Our ward robot wears its hair in two buns, one on each side of the head. They should look like balls resting on the head, not like domes.

Each sits on a flat seat in the head's 3 mm thick rear shell. The seat has two 4.5 mm holes, 50 mm apart, and M4 screws come through from inside the head. No fastening may show from outside.

A bun carries nothing, but if somebody forces a robot's arm right up, the arm comes to rest against it with about 15 N. It adds to the weight that the neck has to turn and tilt, so keep it light. It is wiped daily with disinfectant. The yearly need is 120.

To look like a ball, the bun must be wider than its foot. I take a sphere of 124 mm and cut it 28 mm below its centre, which leaves a foot about 111 mm across. That undercut would lock it on a one-piece forming tool, so it is printed in PA12 powder, filled and painted black.

The shell is 2.5 mm thick, light, and stiff enough as a sphere for the arm's 15 N. A floor of the same thickness closes the cut and lies flat on the seat.

Two bosses, 12 mm across, stand 50 mm apart and rise 7.5 mm above the floor, which is 10 mm above the seat. Their 5 mm holes take threaded inserts for the screws from inside, so the outside stays smooth.

Two 28 mm holes in the floor, a quarter turn from the bosses, let the loose powder out. The seat covers them.

CAD program (CadQuery, mm):

```python
"""Ear bun."""

import math
import cadquery as cq

PRINT_WALL = 2.5
INSERT_D = 5
EAR_R = 62
EAR_RISE = 28
EAR_SCREWS = 50

ear = (
    cq.Workplane("XY", origin=(0, 0, EAR_RISE))
    .sphere(EAR_R)
    .cut(cq.Workplane("XY", origin=(0, 0, EAR_RISE)).sphere(EAR_R - PRINT_WALL))
    .intersect(
        cq.Workplane("XY").box(
            3 * EAR_R, 3 * EAR_R, 2 * EAR_R, centered=(True, True, False)
        )
    )
)

floor = (
    cq.Workplane("XY")
    .circle(math.sqrt(EAR_R**2 - EAR_RISE**2) - 1)
    .extrude(PRINT_WALL)
)
screws = cq.Workplane("XY").rarray(EAR_SCREWS, 1, 2, 1)
bosses = screws.circle(6).extrude(10)
inserts = (
    cq.Workplane("XY")
    .rarray(EAR_SCREWS, 1, 2, 1)
    .circle(INSERT_D / 2)
    .extrude(10)
)
# the powder leaves here
vents = cq.Workplane("XY").rarray(1, EAR_SCREWS, 1, 2).circle(14).extrude(PRINT_WALL)

ear = ear.union(floor).union(bosses).cut(inserts).cut(vents)

result = ear
```
